Close the outer end of the starboard wing of an electric survey aircraft, and carry the outer end of its aileron. Datum: the leading edge at the wing's end face; distances run aft along the chord.

The section there is 296 mm long and about 39 mm thick. The end rib is 6 mm plywood with two 8.5 mm holes on the section's mean line, at 65 and 157 mm.

The aileron turns on a 10 mm carbon tube, 222 mm aft and 4 mm above the chord plane. It projects 8.9 mm from the end face, leans aft by 1.75° as it goes outboard, and swings ±20°. The tip must also stop it moving outboard.

The aircraft's span limit leaves 440 mm beyond the face. Expect 50 N of lift on the tip and 15 N from the tube, with rain, sun and -20 to 50 °C. Keep it light. We build 50 aircraft a year.

A closed, hollow, doubly curved body with a bearing inside it is natural work for powder sintering. A formed tip would need two halves, a seam and a separate bearing. PA12 also runs well against the carbon tube without grease.

The tip reaches 190 mm outboard and curls up 84 mm, so a little of its length costs no span. Walls are 0.9 mm, and 1.2 mm on the face that is bonded to the rib. The trailing edge is cut off 6 mm short of sharp, where it would be too thin to print or handle.

Two 8 mm pegs, 6 mm long, place the tip in the rib's holes while the adhesive sets. They are bored 4.5 mm, which lets the loose powder out of the hollow.

The aileron's bearing is a 10.3 mm blind bore in a solid block. It is 9.3 mm deep, so its floor stops the tube after 0.4 mm of end play.

The model, in FreeCAD:

```python
"""Starboard wing tip. x runs to port from the aircraft's centre line, y aft from the leading edge at the wing's root, z up from the chord plane.
The brief's datum, the leading edge at the end face, is at (-1810, 152, 0). The tip is drawn for the port wing and mirrored at the end."""

import math
import FreeCAD as App
import Part
from FreeCAD import Vector

PRINT = 0.9
THICK_PLY = 6
DRAFT = 2.7  # at the leading edge the surface leans aft this far from square to the chord plane

SPAN = (175, 1810)  # root, tip joint
LEAD = (0, 152)  # leading edge at both
TRAIL = (398, 448)  # trailing edge at both
UPPER = (0.055, 0.2, 0.125, 10)  # nose height, crest place and crest height of the section's control polygon, in chords; slope of its straight tail
LOWER = (0.04, 0.15, 0.068, 4)
FLAP = 985  # where the control surface begins
# sections of the tip: x, z, roll, leading edge, trailing edge, relative thickness
TIP = ((1810, 0, 0, 152, 448, 1), (1858, 2, 8, 162, 448, 0.96), (1905, 12, 19, 183, 445, 0.88), (1944, 30, 30, 218, 439, 0.8),
       (1974, 53, 40, 268, 432, 0.74), (1992, 73, 47, 328, 427, 0.8), (2000, 84, 50, 380, 424, 1.2))

WEDGE = 85  # the last of each section is straight, so that all control surfaces have one section
BLUNT = 6  # printed pieces end this far short of a sharp trailing edge
HOLLOW = 12  # and the room in them this far, or less in a thicker section
FAIRING_FACE = 1.2
TIP_PEG, TIP_PEGS = 8, (0.22, 0.53)  # diameter; shares of the chord
FLAP_CHORD, FLAP_ANGLE, FLAP_TUBE, FLAP_GAP = 74, 7, 10, 1.2  # hinge to trailing edge, half the wedge angle, torque tube, gap at the tip
HINGE_BLOCK, HINGE_PLAY, END_PLAY = 14, 0.3, 0.4
HORN_THICK = 3


def sin(angle):
    return math.sin(math.radians(angle))


def cos(angle):
    return math.cos(math.radians(angle))


def tan(angle):
    return math.tan(math.radians(angle))


def at(x=0, y=0, z=0):
    return App.Placement(Vector(x, y, z), App.Rotation())


def turn(axis, angle):
    return App.Placement(Vector(0, 0, 0), App.Rotation(axis, angle))


TO_PORT = turn(Vector(0, 1, 0), 90)


def bends(xs, ys):
    """Second derivatives of the natural spline through the points."""
    ratio, rest = [0], [0]
    for k in range(1, len(xs) - 1):
        a, b = xs[k] - xs[k - 1], xs[k + 1] - xs[k]
        pivot = 2 * (a + b) - a * ratio[-1]
        ratio.append(b / pivot)
        rest.append((6 * ((ys[k + 1] - ys[k]) / b - (ys[k] - ys[k - 1]) / a) - a * rest[-1]) / pivot)
    out = [0]
    for r, q in zip(ratio[::-1], rest[::-1]):
        out.append(q - r * out[-1])
    return out[::-1]


def faired(rows, x, spread=float):
    """The row at x, on a batten laid through the given rows."""
    xs, x = [spread(r[0]) for r in rows], spread(x)
    k = min(max(sum(x >= v for v in xs) - 1, 0), len(xs) - 2)
    h = xs[k + 1] - xs[k]
    t = (x - xs[k]) / h
    row = []
    for ys in list(zip(*rows))[1:]:
        bend = bends(xs, ys)
        row.append((1 - t) * ys[k] + t * ys[k + 1] - h * h * t * (1 - t) * ((2 - t) * bend[k] + (1 + t) * bend[k + 1]) / 6)
    return row


def spline(points):
    curve = Part.BSplineCurve()
    curve.interpolate(Points=points, Parameters=[float(k) for k in range(len(points))])
    return curve.toShape()


def edges_at(x):
    t = (x - SPAN[0]) / (SPAN[1] - SPAN[0])
    return LEAD[0] + t * (LEAD[1] - LEAD[0]), TRAIL[0] + t * (TRAIL[1] - TRAIL[0])


def profile(x, side, inset=0, cut=0, reach=None, swell=1):
    """Points (y, z) of one side of the section at x: the curved nose, then the end of the straight tail, which stops the cut short of the trailing edge.
    reach stretches it to another leading and trailing edge; swell thickens it."""
    lead, trail = edges_at(x)
    chord = trail - lead
    nose, crest_at, crest, slope = UPPER if side > 0 else LOWER
    lead, trail = reach or (lead, trail)
    size = (trail - lead) / chord
    poles = [(0, 0), (nose * chord * tan(DRAFT), nose * chord), (crest_at * chord, crest * chord), (chord / 2, chord / 2 * tan(slope)), (chord - WEDGE, WEDGE * tan(slope))]
    poles = [complex(lead + u * size, v * size * swell) for u, v in poles]
    points = [complex(lead + inset / cos(DRAFT), 0)]
    for i in range(1, 15):
        t = i / 14
        p = sum(math.comb(4, k) * t ** k * (1 - t) ** (4 - k) * poles[k] for k in range(5))
        d = sum(math.comb(3, k) * t ** k * (1 - t) ** (3 - k) * (poles[k + 1] - poles[k]) for k in range(4))
        points.append(p - 1j * d / abs(d) * inset)
    fall = tan(slope) * swell
    sharp = trail - inset * math.hypot(1, fall) / fall
    end = trail - cut if cut else sharp
    return [(p.real, side * p.imag) for p in (*points, complex(end, (sharp - end) * fall))]


def foil(x, inset, cut, reach, swell, place):
    """The whole section at x as a wire."""
    upper, lower = [[place.multVec(Vector(0, y, z)) for y, z in profile(x, side, inset, cut, reach, swell)] for side in (1, -1)]
    return Part.Wire([
        spline(upper[:-1]),
        Part.makeLine(upper[-2], upper[-1]),
        Part.makeLine(upper[-1], lower[-1]),
        Part.makeLine(lower[-1], lower[-2]),
        spline(lower[:-1]),
    ])


def height(x, y, side):
    """z of the wing's surface."""
    points = profile(x, side)
    if y >= points[-2][0]:
        (y0, z0), (y1, z1) = points[-2:]
        return z0 + (z1 - z0) * (y - y0) / (y1 - y0)
    return faired([(u - points[0][0], v) for u, v in points[:-1]], y - points[0][0], math.sqrt)[0]


def tip_body(inset=0):
    last = len(TIP) - (2.5 if inset else 1)
    sections = []
    for k in range(round(2 * last) + 1):
        u, z, roll, lead, trail, swell = faired([(i, *row) for i, row in enumerate(TIP)], k / 2)
        place = at(u, 0, z) * turn(Vector(0, 1, 0), -roll)
        sections.append(foil(SPAN[1], inset, HOLLOW / swell if inset else BLUNT, (lead + 2 * inset, trail), swell, place))
    return Part.makeLoft(sections, True, False, False, 8)


def sweep_of(edge):
    return math.degrees(math.atan2(edge[1] - edge[0], SPAN[1] - SPAN[0]))


def droop():
    """How far a control surface's middle plane leans from the chord plane."""
    return UPPER[3] - FLAP_ANGLE


def hinge():
    """On the hinge line at the horn: x along it, z square to the chord plane."""
    return at(FLAP, edges_at(FLAP)[1]) * turn(Vector(0, 0, 1), sweep_of(TRAIL)) * at(0, -FLAP_CHORD * cos(droop()), FLAP_CHORD * sin(droop()))


def flap_end():
    """From the horn to the tip's face, along the hinge."""
    return (SPAN[1] - hinge().Base.x) / cos(sweep_of(TRAIL))


def flap_length():
    return math.floor(flap_end() - FLAP_GAP - HORN_THICK)


def flap_tube_length():
    return flap_length() + 25


def mean_line(x, y):
    return (height(x, y, 1) + height(x, y, -1)) / 2


def peg_places():
    lead, trail = edges_at(SPAN[1])
    ys = [lead + share * (trail - lead) for share in TIP_PEGS]
    return [(y, mean_line(SPAN[1], y)) for y in ys]


def rod(place, diameter, start, end):
    """A cylinder along a place's z."""
    cylinder = Part.makeCylinder(diameter / 2, end - start)
    cylinder.Placement = place * at(z=start)
    return cylinder


def block(place, x, y, z):
    """A box between pairs of coordinates."""
    box = Part.makeBox(x[1] - x[0], y[1] - y[0], z[1] - z[0])
    box.Placement = place * at(x[0], y[0], z[0])
    return box


x = SPAN[1]
hinge_end = hinge() * at(flap_end())
bearing = hinge_end * TO_PORT

room = tip_body(PRINT)
room = room.cut(block(at(), (x - 1, x + FAIRING_FACE), (0, 2000), (-50, 50)))
room = room.cut(block(hinge_end, (-3, 14), (-9, 9), (-20, 20)))

part = tip_body().cut(room)
depth = flap_tube_length() - (HINGE_BLOCK - 3) - flap_end() + END_PLAY
part = part.cut(rod(bearing, FLAP_TUBE + HINGE_PLAY, -3, depth))
for y, z in peg_places():
    part = part.fuse(rod(at(x, y, z) * TO_PORT, TIP_PEG, -THICK_PLY, 1))
    part = part.cut(rod(at(x, y, z) * TO_PORT, TIP_PEG - 3.5, -THICK_PLY, 4))  # the powder runs out here

result = part.mirror(Vector(0, 0, 0), Vector(1, 0, 0))
Part.show(result)
```
